Two conveyors stand end to end and must be coupled by hand, without tools, and stay coupled while they are pushed about. This part does it, one on each side; 10,000 a year. Datum: its pivot.

- Pivot 7.9 mm in diameter, with 2.9 mm of free length for the part.
- It catches a 5 mm stud on the next unit, at the pivot's height. The stud is free over 16.5 mm of its length.
- The stands touch when pivot and stud are 32 mm apart; beyond 101 mm the roller spacing across the joint is too wide.
- Coupled, it must stay below the roller tops, 16 mm above the pivot.
- Pull: up to 100 N. Indoors, handled often.

A flat bar that swings up and drops over the stud needs no spring or catch; its own weight keeps it down. It is 25 mm wide with round ends, so it stays 3.5 mm below the roller tops, and 2.5 mm thick to turn freely on the pivot.

The 10 mm notch runs from 50 to 71 mm from the pivot, but its 9 mm mouth opens only from 54.5 to 63.5 mm. When the units are pulled apart, the stud moves into the pocket beyond the mouth and cannot drop out. The mouth's corners are rounded to 2 mm.

The closed side of the notch is 7.5 mm wide. With all 100 N on one hook it sees less than 60 MPa, well within S235. A compound die cuts outline and hole together. Tumbling rounds the edges for hands, and zinc stands the rubbing better than paint.

The part in CadQuery (millimetres):

```python
"""Hook."""

import cadquery as cq

LINK_T = 2.5
PIVOT_HOLE = 8
HOOK_W, HOOK_LENGTH = 25, 66
NOTCH_W, NOTCH_FROM, MOUTH_W, MOUTH_AT = 10, 55, 9, 59

notch = (
    cq.Workplane("XY", origin=(0, -(NOTCH_FROM + HOOK_LENGTH) / 2, 0))
    .slot2D(HOOK_LENGTH - NOTCH_FROM + NOTCH_W, NOTCH_W, 90)
    .extrude(LINK_T)
)
mouth = (
    cq.Workplane("XY", origin=(HOOK_W / 2, -MOUTH_AT, 0))
    .rect(HOOK_W, MOUTH_W)
    .extrude(LINK_T)
)

hook = (
    cq.Workplane("XY", origin=(0, -HOOK_LENGTH / 2, 0))
    .slot2D(HOOK_LENGTH + HOOK_W, HOOK_W, 90)
    .extrude(LINK_T)
    .cut(notch)
    .cut(mouth)
    .edges("|Z")
    .filter(lambda e: abs(abs(e.Center().y + MOUTH_AT) - MOUTH_W / 2) < 0.01)
    .fillet(2)
    .faces(">Z")
    .workplane(origin=(0, 0, 0))
    .hole(PIVOT_HOLE)
)

result = hook
```
